This piece closes the front of a servo motor and carries it on the machine. z runs rearward from the mounting face.

- Machine: 130 mm square, pilot 110 h7 standing 6 mm forward, four M8 on a 145 mm circle, on the diagonals.
- Frame: seat at z 19, 123 mm spigot ending at z 16.5, O-ring 119 × 1.5 on that end. Four M6 screws at (60, 33) and quarter turns, driven from the front, heads below the mounting face.
- Bearing: 62 × 16, front at z −1; 880 N radial, 243 N forward.
- Bearing keeper: three M3 at radius 35.5 (90, 210, 330°), driven from the front, with 1 mm copper sealing washers under their heads; two 4 mm pegs 1.5 long (30, 150°).
- Shaft cover: 44 × 2, flush with the pilot; 42 mm tool room behind.
- Windings: radius 41 to 57, from z 11 back.

Coolant splash, IP67 but for the shaft's passage, which has no oil seal. 30,000 a year.

At 30,000 a year this shape is die-cast in A380, with 0.5 mm of stock on the faces that are turned.

The bearing seat is 15.85 mm deep, so the 16 mm ring stands 0.15 proud and the keeper clamps it. That matters because aluminium lets go of a steel ring as it warms. Six ribs, 3.4 mm thick at the root, tie the bearing's boss to the rim; they end at z 8, 3 mm short of the windings.

The plate is 12 mm thick. Pockets 7.5 mm deep in its corners keep the walls even, and leave a 17 mm boss round each mounting hole. Notches 12.5 mm wide with their floor at z 7 take the M6 heads; with a 0.7 mm washer, a head ends 0.3 mm below the mounting face. They open to the front, so the die needs no slide for them.

The O-ring's groove leaves 1.15 mm to the frame's end and squeezes the cord by 23 %. The heads of the keeper's screws end 1 mm behind the pilot face.

The part in CadQuery (millimetres):

```python
"""Front flange."""

import math
import cadquery as cq

TIP = -58
PILOT_FACE = -6
PLATE_BACK = 12
FRAME_FRONT = 19
STOCK = 0.5  # on faces that are machined
DRAFT = 1
CORE_DRAFT = 2
SHUT_OFF_DRAFT = 4  # where one half of a die closes on the other
EDGE_BREAK = 0.3  # on cut edges that a hand meets
LEAD_IN = 0.4
FLANGE = 130
FLANGE_CORNER = 22.5
FLANGE_PARTING = 1
FLANGE_EDGE = 1.2
PILOT_D = 109.98
MOUNT_CIRCLE = 145
MOUNT_HOLE = 9
BARREL_R = 63
RIB_OUT = 64.7
RIB_NEAR, RIB_FAR = 26.5, 39
RIB_MIDDLE = (RIB_NEAR + RIB_FAR) / 2
BOLT = (60, 33)  # the heads lie flush with the rim; the screws only pull, and the spigots take the side load
NOTCH_W, NOTCH_FLOOR = 12.5, 7
NOTCH_LIP_L, NOTCH_LIP_RUN_OUT = 10, 1.8  # the break on a notch's floor: its straight length, and the radius in which it ends
SPIGOT_D, SPIGOT_L = 123, 2.5
GLAND_DEPTH = 1.15
GLAND_W = 2
FRAME_SEAL = SPIGOT_D - 2 * GLAND_W
LIP_GAP = 0.1  # between the frame's end and the inner wall of the O-ring's groove
FRAME_BORE = 116  # as extruded; what is left of it stops the stator
FRONT_BEARING = (30, 62, 16)  # 6206
FRONT_BEARING_Z = -1
KEEPER_Z = FRONT_BEARING_Z + FRONT_BEARING[2]
KEEPER_BORE = 55
KEEPER_SCREW_R, KEEPER_SEAT_Z, KEEPER_COUNTERBORE = 35.5, -1, 6.5
KEEPER_NIP = 0.15  # the outer ring stands proud of its boss, so that the keeper clamps it
KEEPER_PEG_HOLE = (4.2, 2.5)
FRONT_BOSS_Z = KEEPER_Z - KEEPER_NIP
FRONT_HOLE = 42  # lets the press's sleeve and the circlip in
COVER_D = 44
COVER_T = 2


def polar(radius, angle):
    return radius * math.cos(math.radians(angle)), radius * math.sin(math.radians(angle))


def turned(point, angle):
    """A point of the XY plane, turned about the axis."""
    c, s = polar(1, angle)
    return point[0] * c - point[1] * s, point[0] * s + point[1] * c


def lean(depth, angle=DRAFT):
    return depth * math.tan(math.radians(angle))


SIDES = (0, 90, 180, 270)
BOLTS = [turned(BOLT, a) for a in SIDES]
MOUNT_HOLES = [polar(MOUNT_CIRCLE / 2, a + 45) for a in SIDES]
KEEPER_SCREWS = [polar(KEEPER_SCREW_R, a) for a in (90, 210, 330)]
KEEPER_PEGS = [polar(KEEPER_SCREW_R, a) for a in (30, 150)]


def level(z):
    return cq.Workplane("XY", origin=(0, 0, z))


def underside(z):
    """A workplane that looks forward, out of the mounting face."""
    return cq.Workplane(cq.Plane((0, 0, z), (-1, 0, 0), (0, 0, -1)))


def about_axis(part, angle):
    return part.rotate((0, 0, 0), (0, 0, 1), angle)


def outline(corners):
    """A face through corners (a, b) or (a, b, radius)."""
    area = sum(p[0] * q[1] - q[0] * p[1] for p, q in zip(corners, [*corners[1:], corners[0]]))
    points = [p[:2] for p in (corners if area > 0 else corners[::-1])]
    sketch = cq.Sketch().polygon([*points, points[0]])
    for a, b, radius in (p for p in corners if len(p) == 3):
        sketch = sketch.reset().vertices(cq.selectors.NearestToPointSelector((a, b, 0))).fillet(radius)
    return sketch.reset()


def revolved(corners):
    """A round piece, from the corners of its half section."""
    return cq.Workplane("XZ").placeSketch(outline(corners)).revolve(360, (0, 0, 0), (0, 1, 0))


def room(path):
    """What lies between a bore's path and the axis."""
    return revolved([(0, path[0][1]), *path, (0, path[-1][1])])


def rounded_square(size, radius):
    return cq.Sketch().rect(size, size).vertices().fillet(radius).reset()


def gland(bore, z):
    """An O-ring's groove, from the station z rearward."""
    r = bore / 2
    return revolved([(r, z), (r + GLAND_W, z), (r + GLAND_W, z + GLAND_DEPTH), (r, z + GLAND_DEPTH)])


SEAL_FRONT = FRAME_FRONT - SPIGOT_L - GLAND_DEPTH
LIP_FRONT = FRAME_FRONT - SPIGOT_L - LIP_GAP
DISH_R, POCKET_R, RELIEF_R = 49.7, 58.1, 61.5
LEDGE_R = FRAME_BORE / 2 - 1
RELIEF_WALL, RELIEF_DEPTH, RELIEF_PIN_R, MOUNT_BOSS_D = 3, 7.5, 58.3, 17
NOTCH_LIP = FLANGE / 2 - lean(NOTCH_FLOOR - FLANGE_PARTING)
NOTCH_FLARE = [(NOTCH_LIP - EDGE_BREAK + run, NOTCH_W / 2 + run) for run in (0, 2)]  # breaks a notch's upright edge
FLANGE_SPIGOT_BORE = [(SPIGOT_D / 2 + LEAD_IN, FRAME_FRONT), (SPIGOT_D / 2, FRAME_FRONT - LEAD_IN), (SPIGOT_D / 2, LIP_FRONT), (LEDGE_R, LIP_FRONT)]
FLANGE_BEARING_BORE = [(FRONT_BEARING[1] / 2 + 0.5, FRONT_BOSS_Z), (FRONT_BEARING[1] / 2, FRONT_BOSS_Z - 0.5), (FRONT_BEARING[1] / 2, FRONT_BEARING_Z), (KEEPER_BORE / 2, FRONT_BEARING_Z)]
FLANGE_SHAFT_BORE = [(COVER_D / 2 + 0.3, PILOT_FACE), (COVER_D / 2, PILOT_FACE + 0.3), (COVER_D / 2, PILOT_FACE + COVER_T), (FRONT_HOLE / 2, PILOT_FACE + COVER_T), (FRONT_HOLE / 2, FRONT_BEARING_Z)]
PILOT = [(PILOT_D / 2 - 0.5, PILOT_FACE), (PILOT_D / 2, PILOT_FACE + 0.5), (PILOT_D / 2, 0)]


def flange_body():
    """The outside as cast; the die parts behind the bevel of the mounting face."""
    front = PILOT_FACE - STOCK
    plate = rounded_square(FLANGE, FLANGE_CORNER)
    body = (
        level(FLANGE_PARTING)
        .placeSketch(plate)
        .extrude(PLATE_BACK - FLANGE_PARTING, taper=DRAFT)
        .edges(">Z")
        .fillet(FLANGE_EDGE)
    )
    body = body.union(underside(FLANGE_PARTING).placeSketch(plate).extrude(STOCK + FLANGE_PARTING, taper=30))
    foot = PLATE_BACK - FLANGE_EDGE - 0.3
    height = FRAME_FRONT + STOCK - foot
    body = body.union(level(foot).circle(BARREL_R + 0.1).extrude(height, taper=DRAFT))
    # blocks that stand out from the barrel, the same on each of the four sides
    depth = 18
    blocks = (
        cq.Sketch()
        .push([(RIB_OUT - depth / 2, -RIB_MIDDLE), (RIB_OUT - depth / 2, RIB_MIDDLE)])
        .rect(depth, RIB_FAR - RIB_NEAR)
        .reset()
        .vertices()
        .fillet(0.8)
        .reset()
    )
    ribs = level(foot).placeSketch(blocks).extrude(height, taper=DRAFT)
    for angle in SIDES:
        body = body.union(about_axis(ribs, angle))
    # pilot ring and hub, with a shallow dish between them
    pilot = [(PILOT_D / 2 + 0.4, front), (PILOT_D / 2 + 0.7, -STOCK, 0.8), (POCKET_R, -STOCK), (POCKET_R, 0)]
    # the dish's rim is cast with a bevel, of which facing leaves the edge break
    bevel = [(DISH_R, PILOT_FACE + EDGE_BREAK), (DISH_R + EDGE_BREAK + STOCK, front)]
    return body.union(room([(29, front), (32, -3.5, 1.5), (49, -3.5, 1.5), *bevel, *pilot]))


def notch(width, z=0):
    """Outline of the room for the head of one of the frame's screws."""
    return cq.Workplane("XY", origin=(BOLT[0] + 5, BOLT[1], z)).slot2D(10 + width, width)


def notch_core():
    """It runs out past the rim, and shuts on the die's other half with its own draft"""
    return notch(NOTCH_W - 0.5, -STOCK).extrude(NOTCH_FLOOR, taper=SHUT_OFF_DRAFT)


def notch_breaks():
    """What comes off the edges of one notch: round its mouth, down its two sides and along its floor"""
    y = BOLT[1]
    flare = [(u, y + v) for u, v in NOTCH_FLARE] + [(u, y - v) for u, v in NOTCH_FLARE[::-1]]
    mouth = notch(NOTCH_W + 2 * EDGE_BREAK).extrude(EDGE_BREAK, taper=45)
    sides = cq.Workplane("XY").polyline(flare).close().extrude(NOTCH_FLOOR)
    floor = (
        cq.Workplane("XY", origin=(NOTCH_LIP - EDGE_BREAK + NOTCH_LIP_RUN_OUT, y, NOTCH_FLOOR))
        .slot2D(NOTCH_LIP_L + 2 * NOTCH_LIP_RUN_OUT, 2 * NOTCH_LIP_RUN_OUT, 90)
        .extrude(2 * EDGE_BREAK, taper=45)
    )
    return mouth.union(sides).union(floor)


def core_pins(spots, d, z, length):
    """Tapered pins of a die, from the station z."""
    return level(z).pushPoints(spots).circle(d / 2).extrude(length, taper=CORE_DRAFT)


def flange_relief():
    """Pockets and cored holes in the mounting face keep the corners' walls even"""
    front, straight = -STOCK, FLANGE / 2 - FLANGE_CORNER
    corner = [(17, 36.5), (47, 36.5), (57.5, straight), (FLANGE, straight), (17, FLANGE), (17, 36.5)]
    tangent = cq.selectors.NearestToPointSelector((straight, FLANGE / 2, 0))
    pocket = (
        rounded_square(FLANGE - 2 * RELIEF_WALL, FLANGE_CORNER - RELIEF_WALL)
        .polygon(corner, mode="i")
        .circle(RELIEF_R, mode="s")
        .parray(MOUNT_CIRCLE / 2, 45, 360, 4)
        .circle(MOUNT_BOSS_D / 2, mode="s")
        .reset()
        .clean()
        .vertices(-tangent)
        .fillet(1.2)
        .reset()
        .push([(BOLT[0], 20.5)])
        .circle(2)
        .reset()
    )
    side = (
        level(front)
        .placeSketch(pocket)
        .extrude(RELIEF_DEPTH + STOCK, taper=CORE_DRAFT)
        .edges(">Z")
        .fillet(0.6)
        .union(notch_core())
    )
    relief = core_pins(MOUNT_HOLES, MOUNT_HOLE - 0.5, front, PLATE_BACK - front)
    for angle in SIDES:
        relief = relief.union(about_axis(side, angle))
    pins = [turned((RELIEF_PIN_R, -RIB_MIDDLE), a) for a in SIDES]
    return relief.union(core_pins(pins, 5.6, RELIEF_DEPTH, SEAL_FRONT - RELIEF_DEPTH)).union(
        core_pins(BOLTS, 6.1, NOTCH_FLOOR + front, FRAME_FRONT - NOTCH_FLOOR + 2 * STOCK)
    )


def flange_core():
    """Room for the end windings, bearing seat, room for the circlip and shaft hole"""
    top, seat, ledge = FRONT_BOSS_Z + STOCK, FRONT_BEARING[1] / 2 - 0.3, FRONT_BEARING_Z + STOCK
    pocket = [(POCKET_R + 0.2, FRAME_FRONT + 1), (POCKET_R - 0.4, 4, 2), (53, 0.5, 3), (36.2, 0.5, 2), (35.5, top)]
    bore = [(seat, top), (seat - 0.6, ledge, 0.8), (KEEPER_BORE / 2 + 0.2, ledge), (KEEPER_BORE / 2 - 0.2, -2.2, 0.8), (FRONT_HOLE / 2 - 0.3, -2.2), (FRONT_HOLE / 2 - 0.6, PILOT_FACE - STOCK)]
    # six ribs, and five bosses for the keeper's screws and pegs
    webs = (
        cq.Workplane("XY")
        .polarArray(47, 30, 360, 6)
        .rect(27, 3.4)
        .extrude(8, taper=CORE_DRAFT)
        .union(core_pins(KEEPER_SCREWS + KEEPER_PEGS, 8.8, 0, top))
        .cut(level(-1).circle(33).extrude(top + 2))
    )
    return room(pocket + bore).cut(webs)


flange = (
    flange_body()
    .cut(flange_core())
    .cut(flange_relief())
    .cut(revolved([(0, PILOT_FACE), *PILOT, (FLANGE, 0), (FLANGE, TIP), (0, TIP)]))
    .cut(level(FRAME_FRONT).rect(2 * FLANGE, 2 * FLANGE).extrude(FLANGE))
    .cut(room([*FLANGE_SPIGOT_BORE, (LEDGE_R, FRONT_BOSS_Z), *FLANGE_BEARING_BORE]))
    .cut(room(FLANGE_SHAFT_BORE))
    .cut(gland(FRAME_SEAL, SEAL_FRONT))
    .cut(level(FRONT_BOSS_Z).pushPoints(KEEPER_PEGS).circle(KEEPER_PEG_HOLE[0] / 2).extrude(-KEEPER_PEG_HOLE[1]))
)

head_room, breaks = notch(NOTCH_W).extrude(NOTCH_FLOOR), notch_breaks()
for angle in SIDES:
    flange = flange.cut(about_axis(head_room, angle)).cut(about_axis(breaks, angle))

for face in (underside(0), level(PLATE_BACK)):
    flange = (
        flange.copyWorkplane(face)
        .pushPoints(MOUNT_HOLES)
        .cskHole(MOUNT_HOLE, MOUNT_HOLE + 2 * EDGE_BREAK, 90, depth=PLATE_BACK)
    )

flange = flange.copyWorkplane(level(FRAME_FRONT)).pushPoints(BOLTS).hole(6.6)
flange = (
    flange.copyWorkplane(underside(PILOT_FACE))
    .pushPoints(KEEPER_SCREWS)
    .cboreHole(3.4, KEEPER_COUNTERBORE, KEEPER_SEAT_Z - PILOT_FACE)
)

result = flange
```
